The maker's name and rating of a small electromagnet go on its nickel-plated side wall, on a white field of at least 20 by 10 mm that can be read from one side. The wall is a cylinder 20 mm across; from the back face, its straight part runs from 0.5 to 14.8 mm. A round bead of adhesive, 5.6 mm across and centred 4.9 mm up, stands on the wall where the wires come out, and must stay uncovered. Expect dry rooms, handling with bare fingers and a wall that can reach 100 °C; 100,000 a year are needed.

White polyester film with its own adhesive suits a warm wall that is often touched, and a steel-rule die cuts it flat from the strip at very little cost.

The height is 13 mm. The straight wall offers 14.3 mm, so 1.3 mm remains for placing it without running over an edge, where it would start to lift. The length is 24 mm, which covers about 137° of the wall. That is less than half the way round, so the whole field can be seen from one side, and it leaves 33 mm of the circumference clear besides the wire bead.

At 0.1 mm thick the film bends easily to a 10 mm radius: its outer skin stretches by only 0.1 / 20 = 0.5%, so it has little tendency to spring open at the ends.

The part in build123d (millimetres):

```python
"""Label. Blank film as it lies on the wall, with its middle on +x. z = 0 is the film's edge nearer the back face, not the back face itself."""

import math
from build123d import *

POT_D = 20
LABEL_H = 13
LABEL_L = 24
LABEL_T = 0.1
LABEL_ARC = math.degrees(LABEL_L / ((POT_D + LABEL_T) / 2))

with BuildPart() as label:
    with BuildSketch(Plane.XZ.rotated((0, 0, -LABEL_ARC / 2))):
        with Locations((POT_D / 2, 0)):
            Rectangle(LABEL_T, LABEL_H, align=Align.MIN)
    revolve(axis=Axis.Z, revolution_arc=LABEL_ARC)

result = label.part
```
